Two of these arms, 720 mm apart, raise the tool of a tracked machine from −10° to +25°. I need 600 a year.

Datum is the pivot axis, with the arm level:
- At the pivot each arm carries a welded bearing boss, 70 mm outside.
- A cross beam joins the arms. It is a hollow section 60 mm deep, 150 high, with 5 mm walls and 10 mm outer corners, centred 328 mm ahead and 30 above.
- A lift cylinder pulls on a 20 mm pin 220 mm ahead and 190 above, with 26.5 kN. Its fork has a 21 mm gap.

The tool and its load weigh 540 kg and hang 1,010 mm ahead. When the tool is shifted fully to one side, one arm carries all of it. The arms work among stumps and mud.

The cylinder's fork settles the thickness: 20 mm plate leaves 0.5 mm each side. In S355 the pin then bears with 26,500 / (20 × 20) = 66 MPa, with 20 mm of steel above its hole. The outline is laser-cut. Only the pin hole is drilled and reamed, because it has to fit; the boss sits in a 70.4 mm hole and is welded.

The joint to the beam is the hard part. A butt weld on the beam's back wall alone would try to peel that 5 mm wall. So the arm forks over the beam and is welded to its back, top and bottom.

From the weight alone, one arm may see 5.3 kN × 682 mm = 3.6 kNm there, or 24 kN in each jaw. The jaws are 25 mm deep at the beam's back, so that is 48 MPa on average, and more at the seam's end. A tool caught under a root is worse. Both arms' cylinders then pull in full, 162 mm from the pivot with the arms level and 207 mm at +25°. There they lift, square to the arms, with 2 × 26.5 kN × 207 / 1,010 = 10.9 kN. If one arm takes it all, that is 7.4 kNm, 49.4 kN in each jaw and 99 MPa on average, against a yield of 345 MPa. They taper to 12 mm to soften the weld's end, and stop after 50 mm, where the beam's front corners begin to curve.

The model, in OpenSCAD:

```openscad
// Lift arm. The pivot axis is at x 100, y 290; x runs rearward, y up, and z = 0 is the middle of the plate.

$fn = 96;

WELD_PLAY = 0.4;  // a tube or boss in its cut hole
PIVOT = [100, 290];
ARM_T = 20;
BOSS_OD = 70;
LIFT_PIN = [-120, 480];
PIN_D = 20;
BEAM_X = -228;
BEAM_SIZE = [60, 150];
BEAM_WALL = 5;
// each arm forks over the beam and is welded to three of its walls
JAW_REACH = 50;
JAW_ROOT = 30;
JAW_TIP = 12;
SHIFT_Z = 320;

function unit(v) = v / norm(v);

// The points of an arc of radius r that rounds the corner at p.
function rounded(before, p, after, r) =
    let (
        a = unit(before - p),
        b = unit(after - p),
        half = acos(a * b) / 2,
        centre = p + unit(a + b) * r / sin(half),
        start = p + a * r / tan(half) - centre,
        sweep = sign(cross(b, a)) * (180 - 2 * half),
        steps = ceil($fn * abs(sweep) / 360)
    )
    [for (i = [0 : steps])
        let (t = sweep * i / steps)
        centre + [start.x * cos(t) - start.y * sin(t),
                  start.x * sin(t) + start.y * cos(t)]];

// Straight sides and rounded corners, each corner given as [x, y, r].
module outline(corners) {
    n = len(corners);
    xy = [for (c = corners) [c.x, c.y]];
    polygon([for (i = [0 : n - 1])
        each rounded(xy[(i + n - 1) % n], xy[i], xy[(i + 1) % n], corners[i].z)]);
}

module oblong(u0, u1, v0, v1, r) {
    translate([u0, v0])
        offset(r = r) offset(delta = -r)
            square([u1 - u0, v1 - v0]);
}

x = PIVOT.x;
z = PIVOT.y;
back = BEAM_X + BEAM_SIZE.x / 2;
half = BEAM_SIZE.y / 2 + WELD_PLAY;
jaws = [
    [back + 20, SHIFT_Z + half + JAW_ROOT, 20],
    [back - JAW_REACH, SHIFT_Z + half + JAW_TIP, 5],
    [back - JAW_REACH, SHIFT_Z - half - JAW_TIP, 5],
    [back + 20, SHIFT_Z - half - JAW_ROOT, 20]
];

linear_extrude(ARM_T, center = true)
    difference() {
        outline(concat([
            [x + 55, z - 56, 50],
            [x + 55, z + 46, 50],
            [-62, 385, 40],
            [-92, 510, 26],
            [-152, 510, 26]
        ], jaws));
        oblong(back - 2 * JAW_REACH, back, SHIFT_Z - half, SHIFT_Z + half, 2 * BEAM_WALL);
        translate(PIVOT) circle(d = BOSS_OD + WELD_PLAY);
        translate(LIFT_PIN) circle(d = PIN_D);
    }
```
